The small motor that turns a robot's tool must come off as a unit. Its lowest piece carries the motor's front bearing and tube, and stands over the gear set. Heights are from the platform's top face.

- Platform: four M2.5 threads on a 45 mm circle, tightened from above. An air elbow starts 25.5 mm from the axis.
- Gear ring: 40 mm across, 6 mm high, and it centres the motor. Its four screw heads, on a 35 mm circle and midway between the platform's threads, reach 8.5 mm.
- Wave generator: it turns in the gear set on the motor's shaft. Its hub, 12 mm across, reaches 10.5 mm.
- Front bearing: 5 × 11 × 5 mm, its lower face at 13 mm. It takes thrust both ways; a flat keeper with three M2 screws on a 20 mm circle lies on it.
- Motor tube: 36 mm outside, 27 mm bore, standing at 14.5 mm, with four M2 screws from below on a 31.5 mm circle.
- Rotor and stator are less than half a millimetre apart.
- 150 a year.

With so small an air gap, the bearing and the tube must share one axis. I turn the base from 6061 bar and cut the bearing seat and the tube's spigot in one chucking; the recess for the gear ring follows.

That recess is 40 mm across and 9 mm deep. It fits round the gear ring, which centres the motor, and leaves 0.5 mm over the ring's screw heads. In its middle a 16 mm pocket, 2.5 mm deeper, leaves 1 mm over the wave generator's hub.

The 27 mm spigot rises to 17.8 mm. The bearing seat in it is 4.8 mm deep, so the 5 mm ring stands 0.2 mm proud and the keeper clamps it for certain. Below the seat a 9 mm hole clears the shaft and leaves a shoulder for thrust the other way.

The foot is 50 mm across and stays 0.5 mm clear of the air elbow. Its four screws lie outside the tube, in counterbores open to the side, so a driver reaches them with the motor complete. The tube's own screws start inside the recess, at the same angles as the foot's, so their heads hang between those of the ring.

The model, in CadQuery:

```python
"""Rotary base. The platform's top face, on which it stands, is at z = 9.5: take 9.5 from z for heights above that face."""

from math import cos, radians, sin, tan
import cadquery as cq

SLIP = 0.04
LEAD_IN = 0.5
PITCH = {2: 0.4, 2.5: 0.45, 3: 0.5, 4: 0.7, 5: 0.8, 6: 1, 8: 1.25, 10: 1.5, 12: 1.75}
CORE = {2: 1.6, 2.5: 2.05, 3: 2.5, 4: 3.3, 5: 4.2, 6: 5, 8: 6.8, 10: 8.5, 12: 10.2}
CLEAR = {2: 2.4, 2.5: 2.9, 3: 3.4, 4: 4.5, 5: 5.5, 6: 6.6, 10: 11, 16: 17.5}
RUN_OUT, DRILL_POINT = 3, 140  # pitches drilled past a thread; carbide drills


def polar(r, angle):
    return r * cos(radians(angle)), r * sin(radians(angle))


def ring(d, count, start=0):
    """Points evenly spaced on a circle of diameter d."""
    return [polar(d / 2, start + 360 * i / count) for i in range(count)]


BAR_W = 19
B685 = (5, 11, 5)
SPLINE_D = 40
FOOT_PCD = 45
ROTARY_D = 36
ROTARY_FOOT_D = 50
R_FOOT_Z = BAR_W / 2
R_RECESS_Z = 18.5
R_ROOM_Z = 21
R_SCREW_Z = 20.5
R_FRONT_Z = 22.5
R_TUBE_Z = 24
R_PILOT = 27
R_WAY = 9
R_SINK = 5.5
R_FOOT_HOLES = ring(FOOT_PCD, 4, 45)
R_TUBE_HOLES = ring((R_PILOT + ROTARY_D) / 2, 4, 45)
R_KEEPER_HOLES = ring(20, 3, 30)
R_KEEPER_Z = R_FRONT_Z + B685[2]
R_NIP = 0.2
R_BASE_SECTION = [(SPLINE_D, R_FOOT_Z, 0.3), (ROTARY_FOOT_D, R_FOOT_Z, 0.3), (ROTARY_FOOT_D, R_TUBE_Z, 2.5), (R_PILOT - SLIP / 2, R_TUBE_Z), (R_PILOT - SLIP / 2, R_KEEPER_Z - R_NIP, LEAD_IN), (B685[1], R_KEEPER_Z - R_NIP, 0.3),
                  (B685[1], R_FRONT_Z), (R_WAY, R_FRONT_Z), (R_WAY, R_ROOM_Z), (16, R_ROOM_Z), (16, R_RECESS_Z), (SPLINE_D, R_RECESS_Z)]


def half(points):
    """Half section for a revolve about Z, from corners (diameter, z); a third number chamfers that corner."""
    flat, outline = [cq.Vector(p[0] / 2, p[1]) for p in points], []
    for i, point in enumerate(points):
        neighbours = (flat[i - 1], flat[(i + 1) % len(flat)])
        outline += [flat[i] + (n - flat[i]).normalized() * point[2] for n in neighbours] if len(point) > 2 else [flat[i]]
    return cq.Workplane("XZ").polyline([(p.x, p.y) for p in outline]).close()


def drilled_depth(d, depth):
    return depth + RUN_OUT * PITCH[d]


def tapped(d, depth):
    """A blind thread below the origin, with the tap drill's run-out and point."""
    floor = -drilled_depth(d, depth)
    point = floor - CORE[d] / 2 / tan(radians(DRILL_POINT / 2))
    section = half([(0, 0), (d, 0), (d, -depth), (CORE[d], -depth), (CORE[d], floor), (0, point)])
    return section.revolve(360, (0, 0), (0, 1)).val()


keeper_thread = tapped(2, 5)

base = (
    half(R_BASE_SECTION)
    .revolve(360, (0, 0), (0, 1))
    .copyWorkplane(cq.Workplane("XY", origin=(0, 0, R_TUBE_Z)))
    .pushPoints(R_FOOT_HOLES)
    .cboreHole(CLEAR[2.5], R_SINK, R_TUBE_Z - R_SCREW_Z, R_TUBE_Z - R_FOOT_Z)
    .pushPoints(R_TUBE_HOLES)
    .hole(CLEAR[2], R_TUBE_Z - R_RECESS_Z)
    .copyWorkplane(cq.Workplane("XY", origin=(0, 0, R_KEEPER_Z - R_NIP)))
    .pushPoints(R_KEEPER_HOLES)
    .eachpoint(lambda loc: keeper_thread.moved(loc), combine="cut")
)

result = base
```
